- Keeps a coil's wire off the iron of a stator tooth, along one flank; 230 V supply, winding near 116 °C; thermal switches on the winding stop the motor at 140 °C.
- Tooth: 6 mm wide, 50.8 long. Its flank runs from radius 20 to 34.85.
- At radius 20 the shoe's back slopes inward at 25°, out to 4.2 mm from the tooth's middle.
- At radius 34.85 the yoke's floor runs square to the flank, out to 9.3 mm from the middle, where the next tooth begins.
- The first wires lie 3.25 mm from the middle, so there is 0.25 mm for insulation.
- A plastic insulator stands flush with the iron at each end, 3.55 mm high. No iron may show at that joint.
- 120,000 a year.

With 0.25 mm between flank and wire, film is the only choice that fits. I cut PEN of that thickness on a steel-rule die and fold it hot over a form, which costs little in tooling.

Two folds make three faces. A 1.6 mm lip covers the shoe's back, which is 1.3 mm long, and so hangs just past its edge. The middle covers the flank. The third face lies on the yoke and ends 8.9 mm from the tooth's middle, 0.4 short of the next tooth, so neighbours don't overlap when the ring closes.

The liner is 55.8 mm long, 2.5 more than the iron at each end, and laps the insulators there. Turned end for end, the same piece lines the other flank. PET is good for about 130 °C, which leaves little above 116. An overloaded winding can reach 140 before the switches open, 10 more than PET stands for long. So the film is PEN, which also comes 0.25 mm thick and is good for about 155 °C, 15 above the switches. It costs more than PET and softens only near 120 °C, so the folding form has to be hotter.

CAD program (FreeCAD, mm):

```python
"""Slot liner. PEN film folded over the back of the shoe, the flank and the yoke; the same piece, end for end, lines the other flank."""

import FreeCAD as App
import Part
from FreeCAD import Vector
from math import cos, radians, sin, tan

SHEET = 0.35
CORE_PLATE = 0.0025
LAYERS = 143
SHEET_PITCH = SHEET + 2 * CORE_PLATE
STACK = SHEET_PITCH * LAYERS  # pressed to this height within half a sheet
YOKE = 34.85
TOOTH_W = 6
SHOE_SLOPE = 25
SHOE_ROOT = 20
LINER_T, LINER_BEND, LINER_LIP, LINER_REACH, LINER_OVER = 0.25, 0.25, 1.6, 8.9, 2.5  # it laps each insulator by LINER_OVER


def polar(r, angle):
    return r * cos(radians(angle)), r * sin(radians(angle))


def lean(height, angle):
    return height * tan(radians(angle))


def prism(corners, height):
    """An upright prism through corners (u, v) or (u, v, radius)."""
    points = [Vector(c[0], c[1], 0) for c in corners]
    solid = Part.Face(Part.makePolygon(points + points[:1])).extrude(Vector(0, 0, height))
    for u, v, radius in (c for c in corners if len(c) == 3):
        middle = Vector(u, v, height / 2)
        solid = solid.makeFillet(radius, [e for e in solid.Edges if e.CenterOfMass.distanceToPoint(middle) < 1e-4])
    return solid


x, t = TOOTH_W / 2, LINER_T
lip = Vector(x, SHOE_ROOT, 0) + Vector(*polar(LINER_LIP, -SHOE_SLOPE), 0)
inner_lip = lip + Vector(*polar(t, 90 - SHOE_SLOPE), 0)
liner = prism([(x, SHOE_ROOT, LINER_BEND + t), (lip.x, lip.y), (inner_lip.x, inner_lip.y), (x + t, SHOE_ROOT + lean(t, 45 - SHOE_SLOPE / 2), LINER_BEND),
               (x + t, YOKE - t, LINER_BEND), (LINER_REACH, YOKE - t), (LINER_REACH, YOKE), (x, YOKE, LINER_BEND + t)], STACK + 2 * LINER_OVER)

result = liner
Part.show(result)
```
